- Hand lever of an over-centre latch on a freezer's lid; pressed down in insulating gloves, it pulls a hook and squeezes the gasket.
- Positions are for the shut latch, from the cabinet's front face and top rim.
- It turns on 4 mm rivets, 10 mm in front and 5 mm above, outside a base 30 mm wide.
- The hook, 4 mm thick, hangs centrally on a 4 mm pin, 9.4 mm in front and 4 mm below. It bears on the lid's keeper 8 mm in front and 19.5 mm above.
- A padlock eye on the base must pass through the lever. It is 16 mm wide, lies 11 to 13.5 mm below and ends 40 mm in front. Its shoulders, 16 mm in front, stop the lever.
- The lever swings 123°.
- Pulling a locked lid loads pin and rivets with 262 N.
- Wiped with 70% ethanol.
- 400 a year.

Geometry keeps this latch shut. The hook's pull runs from keeper to pin and passes 1.1 mm behind the rivets, so it presses the lever against the eye's shoulders.

- **Form:** a U of 1.5 mm S235, laser cut, folded, drilled, tumbled and painted black. At 34 mm wide it leaves 0.5 mm on each side of the base.
- **Length:** the tip is 43 mm from the rivets and the hook's pin 9 mm, so the hand gains at least 43 / 9 = 4.8 times.
- **Eye slot:** 17.6 mm wide, which gives the eye 0.8 mm a side. The eye's tip swings 35.3 mm from the rivets and crosses the web up to 29.7 mm below the rim. The slot ends at 30.5 mm.
- **Hook slot:** 5 mm wide and open at the top, so the 4 mm hook can swing through.
- **Holes:** 4.2 mm. Each cheek takes 131 N, or 131 / (4 x 1.5) = 22 MPa of bearing pressure.

The cheeks taper from 12.5 to 8.5 mm toward the tip.

CAD program (build123d, mm):

```python
"""Latch lever."""

from build123d import *

LATCH_T = 1.5
LEVER_W = 34
LEVER_OUT = 17.5
LATCH_PIVOT = (-10, 5)
HOOK_PIVOT = (-9.4, -4)
HOOK_T = 4
EYE_W = 16
RIVET_HOLE = 4.2
FACES = {"X": (Plane.YZ, 1), "Y": (Plane.XZ, -1), "Z": (Plane.XY, 1)}


def cut(tool):
    add(tool, mode=Mode.SUBTRACT)


def along(axis, section, start, end):
    """A sketch, extruded along an axis. It is drawn in y, z for X; x, z for Y; x, y for Z."""
    plane, way = FACES[axis]
    return Part([Solid.extrude(plane.offset(way * start) * face, plane.z_dir * way * (end - start)) for face in section.faces()])


def outline(points):
    """A polygon; a third number rounds that corner."""
    with BuildSketch() as s:
        with BuildLine():
            Polyline([q[:2] for q in points], close=True)
        make_face()
        for q in points:
            if len(q) == 3:
                fillet(s.vertices().sort_by_distance(q[:2])[0], q[2])
    return Sketch([f if f.normal_at().Z > 0 else -f for f in s.faces()])


def strip(points, t, radii=None):
    """The section of a folded sheet. The points follow one face; the metal lies to their left."""
    q = [Vector(v) for v in points]
    left = [(b - a).normalized().rotate(Axis.Z, 90) for a, b in zip(q, q[1:])]
    middle = [v + (m + n) * (t / 2 / (1 + m.dot(n))) for v, m, n in zip(q, left[:1] + left, left + left[-1:])]
    with BuildSketch() as s:
        with BuildLine():
            FilletPolyline(middle, radius=[r + t / 2 for r in radii or [t] * (len(q) - 2)])
        trace(line_width=t)
    return s.sketch


def pattern(sketch, spots):
    return Sketch([Pos(spot) * sketch.face() for spot in spots])


def rounds(axis, spots, d, start, end):
    with BuildSketch() as s:
        Circle(d / 2)
    return along(axis, pattern(s.sketch, spots), start, end)


def pads(axis, spots, w, h, start, end, r=0):
    with BuildSketch() as s:
        RectangleRounded(w, h, r) if r else Rectangle(w, h)
    return along(axis, pattern(s.sketch, spots), start, end)


def u_plate(w, back, front, t, side):
    """A U in plan, its web at y = back, with cheeks cut to the outline `side`."""
    x = w / 2 if front > back else -w / 2
    with BuildPart() as p:
        add(along("Z", strip([(-x, front), (-x, back), (x, back), (x, front)], t), -250, 250))
        add(along("X", outline(side), -w, w), mode=Mode.INTERSECT)
    return p.part


with BuildPart() as p:
    add(u_plate(LEVER_W, -LEVER_OUT, 0, LATCH_T, [(-LEVER_OUT, -38), (-9, -38, 3), (-5, -10, 5), (-5, 9.5, 4), (-LEVER_OUT, 9.5)]))
    cut(rounds("X", [LATCH_PIVOT, HOOK_PIVOT], RIVET_HOLE, -LEVER_W, LEVER_W))
    x = EYE_W / 2 + 0.8
    cut(along("Y", outline([(x, -10, 1), (-x, -10, 1), (-x, -30.5, x - 0.5), (x, -30.5, x - 0.5)]), -LEVER_OUT, 0))
    cut(pads("Y", [(0, 0)], HOOK_T + 1, 24, -LEVER_OUT, 0))

result = p.part
```
